Inside a toy figure's body, 13.3 mm wide, an upright circuit board carries the charging parts and holds everything that is soldered to it. Measured from its centre, it rests on pads that start ±6.1 out and are 3.0 high, is located by 1.1 mm pins at ±6.7 on the centre line, and must pass between hip rails at ±4.4 near its lower end. It must also stay above the hip plate, 6.2 down, below the lamp's base, 6.1 up, and clear of two round screw bosses of 1.95 mm radius, centred at ±5.8, 5.75 up. It takes two spring contacts centred at ±2.3, 4.7 down, each with two tangs 0.65 wide and 1.15 apart that must press in tightly and bear 1.2 N upward; a lamp with 0.5 mm square leads at ±1.27, 4.2 up; and a capacitor with 0.25 × 0.7 pins at ±5.0. Make it for 30,000 figures a year.

Parts on both faces and soldered springs call for FR4, here 0.8 mm thick, etched and routed in panels.

The outline is a 12 mm disc, which clears the hip plate and the screw bosses by 0.2 mm and the lamp's base by 0.1 mm, with an ear at each side, 13.0 mm over both, which leaves 0.15 mm to each wall. Open notches in the ears fit round the pins, so the pins take the contacts' upward push. They are 1.25 mm holes, drilled with the others before the outline is routed. Routing holds an edge to about ±0.1 mm: a routed notch of 0.58 mm radius, with only 0.03 mm to spare, would foul its pin by 0.07 mm when cut that much too shallow. Held to ±0.05 mm in diameter and spacing, the drilled notches still clear the pins by 0.025 mm.

Below, the disc curves in too close to the contacts' outer holes. A tab 7.7 mm wide fills it out there, and still passes between the rails. The tang holes are 0.6 mm for tangs of 0.65, so the contacts stand firm before soldering. Lamp and capacitor holes, 0.8 and 0.9 mm, clear the diagonals of their leads. The outline's inner corners have the router's 0.5 mm radius.

CAD program (CadQuery, mm):

```python
"""Board, drawn flat about its centre: Y is up in the figure, and Z runs forward from the back face, which rests on the pads."""

import math
import cadquery as cq

DOWEL_D = 1.1
DOWEL_X = 6.7
BOARD_D = 12.0
BOARD_T = 0.8
EAR_SPAN, EAR_H, NOTCH_R = 13.0, 3.0, DOWEL_D / 2 + 0.075  # notches drilled at 1.25 before routing, which could foul the pins
FOOT_TAB_W, ROUTER_R = 7.7, 0.5  # a tab of 7.1 would bring the contacts' pads too near the edge
CONTACT_AT, TANG_HOLE = (2.3, -4.7), 0.6
LAMP_AT, LAMP_HOLE = (1.27, 4.2), 0.8
CAP_PITCH, CAP_HOLE = 10.0, 0.9
STRIP_W = 1.8
TANG_W = TANG_HOLE + 0.05
TANG_X = (STRIP_W - TANG_W) / 2
SIDES = (1, -1)


def both(x, y):
    return [(side * x, y) for side in SIDES]


def board_blank():
    r, ear_x, ear_y, tab_x = BOARD_D / 2, EAR_SPAN / 2, EAR_H / 2, FOOT_TAB_W / 2
    rim_x = math.sqrt(r**2 - ear_y**2)  # where the ears meet the rim
    rim_y = -math.sqrt(r**2 - tab_x**2)  # where the foot tab meets the rim
    mid_x, mid_y = r * math.cos(math.radians(30)), -r * math.sin(math.radians(30))
    return (
        cq.Workplane("XY")
        .moveTo(-rim_x, ear_y)
        .threePointArc((0, r), (rim_x, ear_y))
        .lineTo(ear_x, ear_y)
        .lineTo(ear_x, -ear_y)
        .lineTo(rim_x, -ear_y)
        .threePointArc((mid_x, mid_y), (tab_x, rim_y))
        .lineTo(tab_x, -r)
        .lineTo(-tab_x, -r)
        .lineTo(-tab_x, rim_y)
        .threePointArc((-mid_x, mid_y), (-rim_x, -ear_y))
        .lineTo(-ear_x, -ear_y)
        .lineTo(-ear_x, ear_y)
        .close()
        .extrude(BOARD_T)
        .edges("|Z")
        .filter(lambda e: abs(math.hypot(e.Center().x, e.Center().y) - r) < 1e-4)
        .fillet(ROUTER_R)
    )


board = board_blank()
tangs = [((CONTACT_AT[0] + side * TANG_X, CONTACT_AT[1]), TANG_HOLE) for side in SIDES]
for at, d in (
    ((DOWEL_X, 0), 2 * NOTCH_R),
    *tangs,
    (LAMP_AT, LAMP_HOLE),
    ((CAP_PITCH / 2, 0), CAP_HOLE),
):
    board = board.cut(cq.Workplane("XY").pushPoints(both(*at)).circle(d / 2).extrude(BOARD_T))

result = board
```
